To measure cable length, a roller presses a 7.7 mm cable against a measuring wheel. Design the carrier that holds this roller and lets it follow thick and thin spots. Zero is the roller's axis with a normal cable, z away from the cable.

The roller is 14 mm across and 10 mm wide, on a 4 mm pin. Two side plates stand 18 mm apart. Each has one straight slot, 4.3 mm wide, from z -3 to z 15.5, which must guide the carrier and stop it at -1 and +1.5 mm of travel. A spring 5.6 mm across pushes from a fixed seat with 12 to 22 N; the seat's face is at z 26, and the spring stands in a pocket there, on its floor at z 30. Two cable sheaves leave only 12 mm of room in the cable's direction. Grit and water come in with the cable, and nobody will oil it. 300 a year.

A single pin would let the carrier tip in the slots, so I use two 4 mm pins, 12 mm apart, in the same pair. They keep it straight and also set the travel: 18.5 - 12 - 4 = 2.5 mm. The first pin is the roller's axle as well.

The body is a milled acetal block, 9 mm thick, so it has 1.5 mm of air to each sheave. It is 17.4 mm wide between the plates and slides on them dry. A slot 10.6 mm wide takes the roller and leaves two cheeks of 3.4 mm, ample for 22 N. The slot's inner corners have radii of only 1 mm, which begin at z 7.3, above the roller's top at z 7, so the roller has its full 0.3 mm of side play. Radii of 2.2 mm would catch its rim after 0.1 mm.

The block begins at z -5 while the roller reaches -7, so only the roller touches the cable. At z 20 a pocket 6 mm wide and 4 mm deep keeps the spring in line. The pin holes are 3.95 mm, for a press fit.

The model, in FreeCAD:

```python
"""Pinch yoke: its two pins slide in the side plates' slots, and the first carries the pinch roller. Z away from the cable, from the roller's axis."""

import FreeCAD as App
import Part
from FreeCAD import Vector

X, Y, Z = Vector(1, 0, 0), Vector(0, 1, 0), Vector(0, 0, 1)

SLIP = 0.1
CARRIAGE_W = 18
PINCH_D = 14
PINCH_W = 10
PINCH_PIN = (4, 24)
SLIDE_W = CARRIAGE_W - 0.6  # of what runs between the side plates
YOKE_T = 9
YOKE = (-5, 20)
YOKE_PINS = (0, 12)
SPRING_POCKET = (6, 4)

yoke = Part.makeBox(YOKE_T, SLIDE_W, YOKE[1] - YOKE[0], Vector(-YOKE_T / 2, -SLIDE_W / 2, YOKE[0]))

slot_w = PINCH_W + 0.6
slot_top = PINCH_D / 2 + 1.3  # the radii begin above the roller's rim
slot = Part.makeBox(YOKE_T, slot_w, slot_top - 2 * YOKE[0], Vector(-YOKE_T / 2, -slot_w / 2, 2 * YOKE[0]))
slot = slot.makeFillet(1, [e for e in slot.Edges if abs(e.CenterOfMass.x) < 1e-6 and abs(e.CenterOfMass.z - slot_top) < 1e-6])
yoke = yoke.cut(slot)

for z in YOKE_PINS:
    yoke = yoke.cut(Part.makeCylinder((PINCH_PIN[0] - SLIP / 2) / 2, SLIDE_W, Vector(0, -SLIDE_W / 2, z), Y))

pocket_d, pocket_depth = SPRING_POCKET
yoke = yoke.cut(Part.makeCylinder(pocket_d / 2, pocket_depth, Vector(0, 0, YOKE[1]), -Z))

result = yoke.removeSplitter()
Part.show(result)
```
